This chassis carries everything in a 19 inch rack charger, 1,500 a year, used indoors; x runs from the middle, y back from the front panel's face, z up from the panel's lower edge, below which nothing may reach. Nearly all the 6.8 kg hangs from the 3 mm panel by M4 screws at x ±203.2, z 21.8 and 66.3, in a 450 mm opening, and a 303 x 210 mm module inside takes four M4 screws from below (heads 3.1 mm high) at x −74 and 162, y 115 and 205, and two 4 mm pins at x −79, y 85 and 235. The mains earth is bonded to the chassis at an M4 stud, pressed into a 4 mm hole in the floor at x −195, y 270. Air crosses from side to side past finger-safe openings (12 mm), a screwed cover closes the top at z 86, and the rear wall holds, at z 44, a 27.5 x 20 mm inlet at x −165 with M3 screws 20 mm either side, an 8 mm socket at x 70 and 10 mm square bushes at x 125 and 170.

One folded sheet gives floor, sides and rear wall, each wall joined to the floor by a bend. It is 1.5 mm DC01 steel, punched on a turret, bent to one inner radius of 1.5 mm, then zinc plated and passivated.

The body is 432 mm wide, 9 mm clear of each post. Flanges 22 mm wide turn in behind the panel and take clinch nuts in 5.4 mm holes. A 12 mm lip stiffens the floor's front edge between them.

The floor's underside is at z 1. Four embosses raise the module's seats by 3 mm, so the 3.1 mm screw heads end at z 0.9, above the limit.

A 16 mm rim along the sides and rear carries the cover. Its M3 threads, like the inlet's, are cut in extruded collars, which give 2.8 mm of thread instead of 1.5 mm.

Each side has two rows of 27 slots, 25.4 × 4 mm, with 5.5 mm webs. They are too narrow for a finger.

The part in FreeCAD (millimetres):

```python
"""Tray."""

import FreeCAD as App
import Part
from FreeCAD import Vector
import math

PANEL_H = 88.1
PANEL_T = 3
MID_Z = PANEL_H / 2
RACK_Z = (MID_Z - 44.45 / 2, MID_Z + 44.45 / 2)
PANEL_SCREWS = [(x, z) for x in (-203.2, 203.2) for z in RACK_Z]
BODY_W, DEPTH, FLOOR_Z, RIM_Z = 432, 305, 1, 86
TRAY_T, COVER_T = 1.5, 1.5
RIM, FRONT_FLANGE, FRONT_LIP, FLANGE_GAP = 16, 22, 12, 1
COVER_LIP, COVER_GAP = 14, 0.5  # the cover's front edge is folded down behind the panel
FLANGE_TOP = RIM_Z + COVER_T - COVER_LIP - COVER_GAP
VENT_L, VENT_W, VENT_Y = 25.4, 4, 155
SIDE_PITCH, SIDE_COUNT, SIDE_Z = 9.5, 27, (23, 61)  # the left side mirrors the right
REAR_BEND, REAR_RELIEF = BODY_W - 2 * (RIM + FLANGE_GAP), 6  # the rear wall is bent between the side rims
SCREW_IN = 8.5
SIDE_SCREWS = [(s * (BODY_W / 2 - SCREW_IN), y) for s in (-1, 1) for y in (42, 148, 254)]
REAR_SCREWS = [(x, DEPTH - SCREW_IN) for x in (-166, 0, 166)]
COVER_SCREWS = SIDE_SCREWS + REAR_SCREWS
COLLAR_H = 1.3
CLINCH_HOLE = 5.4
M4_CLEAR = 4.5
SEAT_D, SEAT_H = 14, 3  # embosses under the module
EARTH = (-195, 270)
STUD_D = 4
INLET, INLET_CUT = (-165, MID_Z), (27.5, 20)  # IEC 60320 C14
INLET_SCREWS = [(INLET[0] + x, INLET[1]) for x in (-20, 20)]
CORD_TIE = [(INLET[0] + 45, MID_Z + z) for z in (-6, 6)]  # the mains cord is tied to the web between two holes
PROBE, PROBE_HOLE = (70, MID_Z), 8.2
TERMINALS = [(125, MID_Z), (170, MID_Z)]
TERMINAL_HOLE = 10.2
CASE_L = 303
SEAL_GAP = 7
CASE = Vector(BODY_W / 2 - TRAY_T - SEAL_GAP - CASE_L / 2, 160, FLOOR_Z + TRAY_T + SEAT_H)
CASE_NUTS = [(x, y) for x in (-130, 106) for y in (-45, 45)]
PILOTS = [(-135, y) for y in (-75, 75)]


def spread(pitch, count, middle=0):
    return [middle + (i - (count - 1) / 2) * pitch for i in range(count)]


def flange(at, out, up, width, reach, t):
    """A square bend of inner radius t that starts at a point of the outer face, and the leg that follows it."""
    at, out, up = Vector(*at), Vector(*out), Vector(*up)
    along = out.cross(up) * width

    def point(x, y):
        return at + out * x + up * y - along * 0.5

    def middle(r):
        return point(r * math.sqrt(0.5), 2 * t - r * math.sqrt(0.5))

    leg = Part.makePolygon([point(2 * t, 2 * t), point(2 * t, reach), point(t, reach), point(t, 2 * t)])
    profile = Part.Wire(
        [Part.Arc(point(0, 0), middle(2 * t), point(2 * t, 2 * t)).toShape()]
        + leg.Edges
        + [
            Part.Arc(point(t, 2 * t), middle(t), point(0, t)).toShape(),
            Part.LineSegment(point(0, t), point(0, 0)).toShape(),
        ]
    )
    return Part.Face(profile).extrude(along)


def collar(t):
    """An extruded collar, tapped M3, below a sheet whose outer face is z = 0."""
    return Part.makeCylinder((3 + t) / 2, t + COLLAR_H, Vector(0, 0, -(t + COLLAR_H)))


t, bend = TRAY_T, 2 * TRAY_T
height, flange_h = RIM_Z - FLOOR_Z, FLANGE_TOP - FLOOR_Z - bend
width, depth, mid_y = BODY_W - 2 * bend, DEPTH - PANEL_T - 2 * bend, (DEPTH + PANEL_T) / 2

tray = Part.makeBox(width, depth, t, Vector(-width / 2, mid_y - depth / 2, FLOOR_Z))
for s in (-1, 1):
    tray = tray.fuse([
        flange((s * width / 2, mid_y, FLOOR_Z), (s, 0, 0), (0, 0, 1), depth, height - bend, t),
        flange((s * BODY_W / 2, mid_y, RIM_Z - bend), (0, 0, 1), (-s, 0, 0), depth - 2 * FLANGE_GAP, RIM, t),
        flange((s * BODY_W / 2, PANEL_T + bend, FLANGE_TOP - flange_h / 2), (0, -1, 0), (-s, 0, 0), flange_h, FRONT_FLANGE, t),
    ])
rear_wall = Part.makeBox(
    width, t, height - bend - REAR_RELIEF, Vector(-width / 2, DEPTH - t, FLOOR_Z + REAR_RELIEF)
)
tray = tray.fuse([
    flange((0, DEPTH - bend, FLOOR_Z), (0, 1, 0), (0, 0, 1), REAR_BEND, REAR_RELIEF, t),
    rear_wall,
    flange((0, DEPTH, RIM_Z - bend), (0, 0, 1), (0, -1, 0), REAR_BEND, RIM, t),
    flange((0, PANEL_T + bend, FLOOR_Z), (0, -1, 0), (0, 0, 1), BODY_W - 2 * (FRONT_FLANGE + FLANGE_GAP), FRONT_LIP, t),
])

# seats that sink the screw heads
nuts = [Vector(CASE.x + x, CASE.y + y, FLOOR_Z) for x, y in CASE_NUTS]
seats = [Part.makeCone(SEAT_D / 2 + SEAT_H, SEAT_D / 2, SEAT_H, nut) for nut in nuts]
tray = tray.fuse([seat.translated(Vector(0, 0, t)) for seat in seats]).cut(seats)
tray = tray.cut([Part.makeCylinder(M4_CLEAR / 2, SEAT_H + t, nut) for nut in nuts])

studs = [EARTH] + [(CASE.x + x, CASE.y + y) for x, y in PILOTS]
tray = tray.cut([Part.makeCylinder(STUD_D / 2, t, Vector(x, y, FLOOR_Z)) for x, y in studs])

screws = [App.Placement(Vector(x, y, RIM_Z), App.Rotation()) for x, y in COVER_SCREWS]
screws += [App.Placement(Vector(x, DEPTH, z), App.Rotation(Vector(1, 0, 0), -90)) for x, z in INLET_SCREWS]
screw_hole = Part.makeCylinder(1.5, t + COLLAR_H, Vector(0, 0, -(t + COLLAR_H)))
tray = tray.fuse([collar(t).transformed(screw.toMatrix()) for screw in screws]).removeSplitter()
tray = tray.cut([screw_hole.transformed(screw.toMatrix()) for screw in screws])

x, r, h = -BODY_W / 2, VENT_W / 2, (VENT_L - VENT_W) / 2
slot = Part.Wire([
    Part.Arc(Vector(x, r, h), Vector(x, 0, h + r), Vector(x, -r, h)).toShape(),
    Part.LineSegment(Vector(x, -r, h), Vector(x, -r, -h)).toShape(),
    Part.Arc(Vector(x, -r, -h), Vector(x, 0, -h - r), Vector(x, r, -h)).toShape(),
    Part.LineSegment(Vector(x, r, -h), Vector(x, r, h)).toShape(),
])
vent = Part.Face(slot).extrude(Vector(BODY_W, 0, 0))
vents = [vent.translated(Vector(0, y, z)) for y in spread(SIDE_PITCH, SIDE_COUNT, VENT_Y) for z in SIDE_Z]
panel_holes = [
    Part.makeCylinder(CLINCH_HOLE / 2, t, Vector(x, PANEL_T, z), Vector(0, 1, 0)) for x, z in PANEL_SCREWS
]
rear_holes = [
    Part.makeBox(w, t, h, Vector(x - w / 2, DEPTH - t, z - h / 2))
    for (x, z), (w, h) in [(INLET, INLET_CUT)] + [(at, (TERMINAL_HOLE, TERMINAL_HOLE)) for at in TERMINALS]
]
rear_holes += [
    Part.makeCylinder(d / 2, t, Vector(x, DEPTH, z), Vector(0, -1, 0))
    for (x, z), d in [(at, CLINCH_HOLE) for at in CORD_TIE] + [(PROBE, PROBE_HOLE)]
]
tray = tray.cut(vents).cut(panel_holes).cut(rear_holes)

result = tray
Part.show(result)
```
